A clamp's arm is a slotted bar: two steel legs, each 2.66 mm thick, with an 8.7 mm gap between them and 14.0 mm over the outside. A 7.94 mm threaded spindle passes through the gap, and a nut on each side pinches the bar.

This part sits between nut and bar, one on each side. It must bridge the gap, bear on the edges of both legs, and let the spindle slide along the bar when slack. It must also stay put when the nut turns, and keep the legs from spreading. One nut is a hexagon 12.7 mm across flats, the other is round and 16 mm across.

Up to 900 N passes through it along the spindle. Yearly need: 4,000, for use in a dry, dusty shop.

Two short flanges do both extra jobs. They stand 14.9 mm apart and hang 3.6 mm down the outside of the legs, so the washer cannot turn with the nut and the legs cannot spread by more than 0.9 mm.

The face is 18 mm long along the bar, a little more than the 16 mm nut, with an 8.7 mm hole for the spindle. Even the smaller nut overlaps each leg by 2 mm, so most of the 900 N passes straight through into steel and hardly bends the washer. Sheet of 1.21 mm is enough.

It is DC01, a soft grade that bends to the 0.65 mm inside radius. The flanges are 12 mm long, with rounded lower corners for the fingers. The blank is laser cut, which needs no blanking tool; both flanges are then formed, and the part is tumbled and zinc plated.

CAD program (CadQuery, mm):

```python
"""Flanged washer."""

import cadquery as cq

THIN = 2.66
BAR_GAP = 8.7
FLANGED_T, FLANGED_R, FLANGED_D = 1.21, 0.65, 18
FLANGED_GAP, FLANGE_L, FLANGE_H = BAR_GAP + 2 * THIN + 0.9, 12, 4.8

rim = FLANGED_T - FLANGE_H


def rounded_block(width, top, radius):
    return (
        cq.Workplane("XY", origin=(0, 0, rim))
        .rect(width, 2 * FLANGED_D)
        .extrude(top - rim)
        .edges("|Y and >Z")
        .fillet(radius)
    )


def flanged_outline(width):
    return (
        cq.Workplane("XY")
        .circle(FLANGED_D / 2)
        .extrude(FLANGE_H, both=True)
        .union(cq.Workplane("XY").rect(width, FLANGE_L).extrude(FLANGE_H, both=True))
    )


channel = rounded_block(FLANGED_GAP + 2 * FLANGED_T, FLANGED_T, FLANGED_R + FLANGED_T).cut(
    rounded_block(FLANGED_GAP, 0, FLANGED_R)
)

washer = (
    channel.intersect(flanged_outline(2 * FLANGED_D))
    .edges("|X and <Z")
    .fillet(FLANGED_R)
    .faces(">Z")
    .workplane(origin=(0, 0, 0))
    .hole(BAR_GAP)
)

result = washer
```
